Design the ring that ends a pressure hull and takes its removable cap. Sixteen a year; sea water at 30 bar outside.

Measure from the joint face and the hull's axis, with angles from the horizontal as seen from the cap.
- Cap: a spigot 389.7 mm across and 25 mm long, with two O-rings that end 19.5 mm in. Twelve M8 screws at 30 degree steps on a 426 mm circle, from 0 degrees. One 6 mm dowel on the same circle at 262 degrees. The cap presses with 360 kN.
- Hull tube: aluminium 6061-T6, 390 mm bore, 406 mm outside, joined watertight.
- Outer skin: inside radius 228.5 mm, held by M4 screws 15 mm behind the joint, on both sides at 10, 23, -21, -34, ±45 and ±75 degrees.
- Cables up to 8 mm thick run along the hull under the skin at -10 and 53 degrees, both sides.

The seals decide the thickness. The ring is 30 mm thick: 26 mm of bore, then a socket 4 mm deep for the tube. The 25 mm spigot and both O-rings therefore run on the ring's own 390 mm bore and never cross the joint. A 1.5 mm chamfer leads them in.

The rim goes out to the skin at 228.5 mm. That gives 33.5 mm of radial width, with 14 mm of metal between the M8 threads and the seal bore. The cap's 360 kN spreads to about 9 MPa on the face.

I choose 6061-T6 so that it welds to the tube. The blank is sawn from heavy tube and routed from both faces. Facing, boring and tapping wait until after welding, which would otherwise distort the seal bore.

Four notches 14 mm wide, down to a radius of 214 mm, let the cables past. Sixteen radial M4 holes hold the skin.

The model, in build123d:

```python
"""Payload ring."""

from math import cos, radians, sin, tan
from typing import NamedTuple
from build123d import *

HULL_R, SKIN = 232.5, 4
FRAME_R = HULL_R - SKIN
PITCH = {3: 0.5, 4: 0.7, 5: 0.8, 6: 1, 8: 1.25, 10: 1.5, 12: 1.75, 16: 2}
LEAD_IN = 0.5
HULL_BORE = 390
BOLT_R = 213
DOWEL_ANGLE = 262
NOTCH_W, NOTCH_R, NOTCH_ANGLES = 14, 214, (-10, 53)
WELD_GAP = 0.2  # all round the tube; the socket is cut to each tube's measured girth, and makes the tube round as it goes on
PAYLOAD_WALL, PAYLOAD_RING_T, TUBE_SOCKET = 8, 30, 4
PAYLOAD_R = HULL_BORE / 2 + PAYLOAD_WALL
PANEL_TOP, PANEL_BOTTOM = 25, -36
PANEL_MID = (PANEL_TOP + PANEL_BOTTOM) / 2
PANEL_EDGE_ROW, PANEL_END_ROW = 28.5, 15.5  # screws, to each side of the panel's middle
SKIN_END_ROWS = (45, 75)
BASE = (Align.CENTER, Align.CENTER, Align.MIN)


def polar(r, angle):
    return r * cos(radians(angle)), r * sin(radians(angle))


def circle(r, angles):
    return [polar(r, a) for a in angles]


def every(count, first=0):
    return [first + k * 360 / count for k in range(count)]


def both_sides(angles):
    return [*angles, *(180 - a for a in angles)]


def on_top(z, points):
    return [Pos(x, y, z) for x, y in points]


def outward(angle, r, z=0, slope=0):
    """On a surface round z, facing out; slope leans it toward +z."""
    return Rot(0, 0, angle) * Pos(r, 0, z) * Rot(0, 90 - slope, 0)


def half_section(points):
    return Face(Wire.make_polygon([(r, 0, z) for r, z in points]))


class Holes(NamedTuple):
    """Holes of one size. Each place lies in a mouth, with z pointing out of the metal."""
    name: str
    places: list
    d: float
    depth: float
    through: bool = True
    pitch: float = 0
    reamed: bool = False
    counterbore: tuple = ()
    countersink: float = 0
    slide: float = 0  # a slot, so far to each side along x
    flat: float = 0  # a flat floor, so far under the thread

    def drill_size(self):
        return round((self.d - self.pitch) * 20) / 20 if self.pitch else self.d - (0.2 if self.d > 6 else 0.1) * self.reamed

    def drill_depth(self):
        return self.depth + (0 if self.through else self.flat or 3 * self.pitch + self.reamed)

    def cutter(self):
        r, core, over = self.d / 2, self.drill_size() / 2, 1.5
        points = [(r, over)]
        if self.counterbore:
            points = [(self.counterbore[0] / 2, over), (self.counterbore[0] / 2, -self.counterbore[1]), (r, -self.counterbore[1])]
        if self.countersink:
            points = [(self.countersink / 2 + over, over), (r, r - self.countersink / 2)]
        if self.through:
            points += [(r, -self.depth - 1), (0, -self.depth - 1)]
        else:
            points += [(r, -self.depth), *([(core, -self.depth), (core, -self.drill_depth())] if core < r else []), (0, -self.drill_depth() - (0 if self.flat else core / tan(radians(59))))]
        section = half_section([(0, over), *points])
        if self.slide:
            end = Pos(self.slide, 0) * Solid.revolve(Rot(0, 0, -90) * section, 180, Axis.Z)
            across = [(-self.slide, way * r, z) for way in (1, -1) for r, z in points[:-1][::way]]
            return Solid.extrude(Face(Wire.make_polygon(across)), (2 * self.slide, 0, 0)) + end + Rot(0, 0, 180) * end
        return Solid.revolve(Rot(0, 0, 17) * section, 360, Axis.Z)

    def seats(self):
        """Where the screws' heads bear."""
        return [place * Pos(0, 0, -self.counterbore[1] if self.counterbore else 0) for place in self.places]


def tapped(name, places, m, depth, through=False, pitch=None):
    return Holes(name, places, m, depth, through, pitch or PITCH[m])


def reamed(name, places, d, depth, through=False):
    return Holes(name, places, d, depth, through, reamed=True)


def table(*groups):
    return {group.name: group for group in groups}


def drill(holes):
    """Cuts a table of holes in the part that is being built."""
    for group in holes.values():
        with Locations(*group.places):
            add(group.cutter(), mode=Mode.SUBTRACT)


RIM_ROWS = both_sides([PANEL_MID + PANEL_END_ROW, PANEL_MID - PANEL_END_ROW, *SKIN_END_ROWS, *(-a for a in SKIN_END_ROWS)])
PANEL_ROWS = both_sides([PANEL_MID + PANEL_EDGE_ROW, PANEL_MID - PANEL_EDGE_ROW])


def rim_holes(rows, z):
    return tapped("skin screws", [outward(a, FRAME_R, z) for a in rows], 4, 13.5)


RING_HOLES = table(
    tapped("hull screws", on_top(0, circle(BOLT_R, every(12))), 8, 19),
    reamed("dowel", on_top(0, [polar(BOLT_R, DOWEL_ANGLE)]), 6, 10))
PAYLOAD_RING_HOLES = {**RING_HOLES, **table(rim_holes(RIM_ROWS + PANEL_ROWS, -PAYLOAD_RING_T / 2))}


def notched_disc(angles=NOTCH_ANGLES):
    """The circle inside the outer skin, with the notches that cables pass."""
    with BuildSketch(mode=Mode.PRIVATE) as disc:
        Circle(FRAME_R)
        with Locations(*(Rot(0, 0, a) * Pos(NOTCH_R + 20, 0) for a in both_sides(angles))):
            SlotOverall(40, NOTCH_W, mode=Mode.SUBTRACT)
    return disc.sketch


with BuildPart() as ring:
    extrude(notched_disc(), -PAYLOAD_RING_T)
    Hole(HULL_BORE / 2)
    chamfer(ring.faces().sort_by(Axis.Z)[-1].inner_wires()[0].edges(), 3 * LEAD_IN)
    with Locations((0, 0, -PAYLOAD_RING_T)):
        Cylinder(PAYLOAD_R + WELD_GAP, TUBE_SOCKET, align=BASE, mode=Mode.SUBTRACT)
    drill(PAYLOAD_RING_HOLES)

result = ring.part
```
